Design the lever that carries a person's upper arm from a powered shoulder joint. We build 200 a year.

Measure from the hub's face, outward, and from the joint's axis. The hub has a 14 mm pilot 4 mm long, six M4 threads on a 22 mm circle, and a 3 mm dowel on that circle in line with the lever. It must fit one way only.

A carriage clamps the lever anywhere from 160 to 210 mm from the axis. Its jaws close on a strip 7 mm thick, between 25 and 32 mm from the hub's face. Its tongue, 9.85 × 25 mm, runs in the lever and ends the travel. The lower jaw is 30 mm long.

Peak torque is 16.8 N·m. At 160 mm that is 105 N, acting sideways 114 mm out from the hub's face. Outside a 20 mm radius, keep the first 25 mm from the hub's face empty for fingers. Stay within 37 mm of that face.

The finger gap forces a crank: fixed at the hub, but 25 mm out everywhere else. I mill it in one piece from 7075-T6, which avoids a joint at the most loaded place.

The crank is part of a tube round the axis, 35 mm across, so it turns without sweeping through the gap. Its 30.6 mm bore lets the six screw heads down onto a 6 mm flange, and leaves a 2.2 mm wall, open on the side away from the lever. I estimate 160 MPa there at peak torque, against a yield near 500; it needs a load test.

The arm tapers to 22 mm wide and is 10 mm thick, pocketed to a 4 mm floor to save mass. From 143 mm outward it is faced to 7 mm for the carriage. The slot is 10 mm wide and 75 mm long: 50 mm of travel plus the 25 mm tongue, so its ends are the stops. A single dowel hole fixes the one way round.

The model, in CadQuery:

```python
"""Arm lever. The joint's axis is z, and the hub's face lies at z = -19; outward is -z, and the lever points along -y.
Cranked away from the joint by a half tube round the axis, which sweeps past nothing; the screws sit on the flange at its foot."""

import math
import cadquery as cq

REACH_RANGE = (160, 210)
LEAD_IN = 0.3
HUB_FACE = -19
DOWEL_SLIP = 3.03
FINGER_GAP = 25  # ISO 13854: the least gap for a finger
LEVER_Z, LEVER_T, LEVER_HEAD_R, LEVER_W, LEVER_BOLT_R, PILOT_D = HUB_FACE - FINGER_GAP, 10, 17.5, 22, 11, 14
LEVER_FLOOR = 4
LEVER_FLANGE = 6
CRANK_TOP = 4
TRACK_FROM = 17 - REACH_RANGE[0]
TRACK_Z = LEVER_Z - 7
TRACK_W = 10
TONGUE_L = 25
CLEAR = {2: 2.2, 2.5: 2.7, 3: 3.4, 4: 4.5}


def circle_of(count, radius, start=0):
    return [polar(radius, start + 360 * k / count) for k in range(count)]


def polar(radius, degrees):
    return radius * math.cos(math.radians(degrees)), radius * math.sin(math.radians(degrees))


LEVER_BOLTS = circle_of(6, LEVER_BOLT_R)
LEVER_DOWEL = polar(LEVER_BOLT_R, -90)


def level(z, y=0):
    return cq.Workplane("XY", origin=(0, y, z))


def belt(plane, r0, r1, y1):
    """Two circles, on the origin and at y1 below it, with their common tangents."""
    lean = math.degrees(math.asin((r0 - r1) / y1))
    (ax, ay), (bx, by) = polar(r0, lean), polar(r1, lean)
    return (
        plane.moveTo(ax, ay)
        .threePointArc((0, r0), (-ax, ay))
        .lineTo(-bx, y1 + by)
        .threePointArc((0, y1 - r1), (bx, y1 + by))
        .close()
    )


under, tip = LEVER_Z - LEVER_T, -REACH_RANGE[1] - 8
flange_back = HUB_FACE - LEVER_FLANGE

# the arm, with its track
lever = (
    belt(level(under), LEVER_HEAD_R, LEVER_W / 2, -120)
    .extrude(LEVER_T)
    .union(level(under, tip / 2).slot2D(-tip + LEVER_W, LEVER_W, 90).extrude(LEVER_T))
    .cut(
        level(under, -sum(REACH_RANGE) / 2)
        .slot2D(REACH_RANGE[1] - REACH_RANGE[0] + TONGUE_L, TRACK_W, 90)
        .extrude(LEVER_T)
    )
)

# the crank's tube
lever = lever.union(level(LEVER_Z).circle(LEVER_HEAD_R).extrude(HUB_FACE - LEVER_Z))

# the pocket in the arm, and the step along the track
lever = lever.cut(belt(level(under, -34), 11, 6.5, -98).extrude(LEVER_T - LEVER_FLOOR))
lever = lever.cut(
    level(under, tip - LEVER_W).box(
        2 * LEVER_W, TRACK_FROM - tip + LEVER_W, TRACK_Z - under, centered=(True, False, False)
    )
)

# the tube's bore, and its open side
lever = lever.cut(level(under).circle(LEVER_BOLT_R + 4.3).extrude(flange_back - under))
lever = lever.cut(
    level(under, CRANK_TOP).box(
        2 * LEVER_W, LEVER_W - CRANK_TOP, flange_back - under, centered=(True, False, False)
    )
)

# the flange's holes
lever = lever.faces(">Z").workplane(origin=(0, 0, HUB_FACE)).hole(PILOT_D)
lever = lever.faces(">Z").edges(cq.selectors.RadiusNthSelector(0)).chamfer(LEAD_IN)
lever = lever.faces(">Z").workplane(origin=(0, 0, HUB_FACE)).pushPoints([LEVER_DOWEL]).hole(DOWEL_SLIP)
lever = lever.faces(">Z").workplane(origin=(0, 0, HUB_FACE)).pushPoints(LEVER_BOLTS).hole(CLEAR[4])

result = lever
```
